- A baseball cap for a toy figure, and the face that a child's fist strikes: 50 N in play, 300 N in abuse.
- Datum: the cap's rim plane, on the head's upright axis; the peak points forward.
- Head's wall: ABS, 44.8 mm outside, rising 4 mm above the datum. It has a notch at the back, 3.2 mm wide and 2.1 mm deep.
- Head's hub: a flat top 10.3 mm across, at 24.8 mm. It stands over the push rod and should take the blow.
- On the hub: a screw head, 5.5 mm across and 2.4 mm high, which must not be struck.
- It must not come off under a 90 N pull, or turn.
- 200,000 a year, from a tool without slides.

The blow should go to the hub and not round through the head's thin wall. A ring under the crown, 6.4 mm inside and 8.8 mm outside, therefore stands on the hub and clears the screw head. Its section is 29 mm², so 300 N gives 10 MPa.

The cap is 47.6 mm at the band and 29.5 mm high, with a 1.8 mm wall. Its crown is flat, with an 8 mm edge radius that is kind to the hand. The peak is 3 mm thick and stands about 16 mm forward of the band.

ABS is moulded in a straight pull and cemented to the head. The joint is a recess 4 mm deep that goes over the head's edge all round, so the cement works in shear when the cap is pulled. A 3 mm key drops into the notch and keeps the peak forward while the cement sets. The 90 N pull is still to be tested.

The part in OpenSCAD (millimetres):

```openscad
// Cap. It is cemented over the head's top edge, all round, and passes the blow straight to the head's hub.

$fn = 192;

WALL = 1.8;
DRAFT = 2.0;
RIB_DRAFT = 0.5;
THIN_RIB = 1.2;
GLUE_GAP = 0.05;
HEAD_D = 45.4;
HEAD_H = 36;
HEAD_WALL = 1.9;
CHIN_R = 1.5;
DECK_H = 50;
HUB_H = 9;
CAP_D = 47.6;
CAP_H = 29.5;
CAP_R = 8;
PEAK_W = 47.2;
PEAK_L = 16.5;
PEAK_H = 3;
PEAK_EDGE_R = 0.6;
CAP_LAP = 4;
CAP_KEY_W = 3;
CAP_KEY_H = 2;
CROWN_BOSS_BORE = 6.4;
HUB_TOP = DECK_H + WALL + HUB_H;

ledge = CAP_LAP + GLUE_GAP;
hub = HUB_TOP - HEAD_H;
eps = 0.01;
ARC_STEPS = 24;

// What a drafted face gains over a depth.
function lean(depth, angle = DRAFT) = depth * tan(angle);

// The head's outer radius at a height.
function face_r(z) = HEAD_D / 2 - lean(z - CHIN_R, RIB_DRAFT);

// A drafted disc with a rounded top edge; its side runs on below z = 0 by "below".
module drafted_disc(r, h, edge_r, below = 0) {
    cz = h - edge_r;
    cx = r - lean(cz) - edge_r / cos(DRAFT);
    rotate_extrude()
        polygon(concat(
            [[0, -below], [r + lean(below), -below]],
            [for (i = [0 : ARC_STEPS])
                let (a = DRAFT + (90 - DRAFT) * i / ARC_STEPS)
                [cx + edge_r * cos(a), cz + edge_r * sin(a)]],
            [[0, h]]
        ));
}

module crown(inset, below = 0) {
    drafted_disc(CAP_D / 2 - inset, CAP_H - inset, CAP_R - inset, below);
}

module peak() {
    hull()
        for (y = [0, -PEAK_L])
            translate([0, y, 0])
                drafted_disc(PEAK_W / 2, PEAK_H, PEAK_EDGE_R);
}

module rebate() {
    difference() {
        translate([0, 0, -eps])
            cylinder(
                h = ledge + eps,
                r1 = face_r(HEAD_H - eps) + GLUE_GAP,
                r2 = face_r(HEAD_H + ledge) + GLUE_GAP
            );
        translate([0, HEAD_D / 2, ledge])
            cube([CAP_KEY_W, 2 * HEAD_WALL, 2 * CAP_KEY_H], center = true);
    }
}

module boss() {
    translate([0, 0, hub])
        linear_extrude(CAP_H - WALL / 2 - hub)
            difference() {
                circle(CROWN_BOSS_BORE / 2 + THIN_RIB);
                circle(CROWN_BOSS_BORE / 2);
            }
}

// The rebate for the head, a key at its back, and a boss round the screw's head
union() {
    difference() {
        union() {
            peak();
            crown(0);
        }
        crown(WALL, eps);
        rebate();
    }
    boss();
}
```
